We need the motor's gear for the waist drive of an industrial arm, 200 a year. All distances are from the motor's mounting face.

The shaft is 16 mm in diameter with a 5 mm key. A 20 mm shoulder ends at 25 mm, and the shaft ends at 48 mm, with an M5 thread in its centre. The driven gear has 74 teeth, module 1.5, 20° pressure angle. It is 12 mm wide, lies from 37 to 49 mm, and its axis is 72 mm from the motor's.

The motor goes in with your gear already on it, through a 39 mm hole. It gives 4.8 N m continuously and 13.4 N m at peak, in both directions, at about 3,000 rpm. The gears run in grease.

The centre distance fixes the teeth: 2 × 72/1.5 − 74 = 22. Their tips are 36 mm across, which leaves 1.5 mm all round in the 39 mm hole.

At peak the tooth force is 2 × 13.4/0.033 = 812 N. Over the 12 mm of contact the root sees 812/(12 × 1.5 × 0.33) = 137 MPa. Reversing load and constant rolling call for hard flanks on a tough core, so I take 16MnCr5, turned, broached, hobbed and case-hardened. The bore is ground afterwards, to remove distortion.

The teeth are 15 mm wide and overlap the driven gear by 3 mm on the motor's side. A 28 mm hub reaches back to the shaft's shoulder; it is smaller than the tooth roots, so the hob runs out freely. The total length of 24 mm stands 1 mm past the shaft's end, so an end screw and washer clamp the gear and not the shaft. One tooth stands over the keyway, where the rim is thinnest.

CAD program (CadQuery, mm):

```python
"""J1 pinion, the waist motor's gear. z = 0 is its toothed end, 49 mm from the motor's mounting face; z points back to the motor."""

import math
import cadquery as cq

J1_SERVO = dict(shaft=16, key=5)
J1_PINION = dict(module=1.5, teeth=22, width=15)
BACKLASH = 0.08
J1_PINION_BLANK = dict(
    outside=[(17.5, 0), (18, 0.5), (18, 14.5), (17.5, 15), (14, 15), (14, 23.5), (13.5, 24)],
    inside=[(8.5, 0), (8, 0.5), (8, 23.5), (8.5, 24)],
)


def half_section(outside, inside):
    """The sketch that a turned piece is revolved from."""
    return cq.Workplane("XZ").polyline(outside + inside[::-1]).close()


def tooth_gaps(module, teeth, width):
    """The gaps of a 20 degree involute spur gear with a tooth on +x."""
    pitch_r, pressure = module * teeth / 2, math.radians(20)
    base_r, root_r, out_r = pitch_r * math.cos(pressure), pitch_r - 1.25 * module, pitch_r + 1.2 * module

    def involute(a):
        return math.tan(a) - a

    def half(r):
        return (math.pi * module / 2 + BACKLASH) / (2 * pitch_r) - involute(pressure) + involute(math.acos(min(base_r / r, 1)))

    def flank(s):
        return [(r * math.cos(half(r)), s * r * math.sin(half(r))) for r in (root_r, pitch_r, out_r)]

    left, right = flank(1), flank(-1)
    gap = (
        cq.Workplane("XY")
        .moveTo(*right[0])
        .threePointArc(right[1], right[2])
        .lineTo(*left[2])
        .threePointArc(left[1], left[0])
        .close()
        .extrude(width)
    )
    return [gap.rotate((0, 0, 0), (0, 0, 1), 360 * (k + 0.5) / teeth) for k in range(teeth)]


def keyway_top(shaft, key):
    """From the axis to the floor of the hub's keyway, DIN 6885."""
    return shaft / 2 + {3: 1.4, 5: 2.3, 6: 2.8}[key]


def keyway(shaft, key, length):
    return cq.Workplane("XY").box(keyway_top(shaft, key), key, length, centered=(False, True, False))


pinion = half_section(**J1_PINION_BLANK).revolve(360, (0, 0, 0), (0, 1, 0))
for gap in tooth_gaps(**J1_PINION):
    pinion = pinion.cut(gap)
pinion = pinion.cut(keyway(**J1_SERVO, length=30))

result = pinion
```
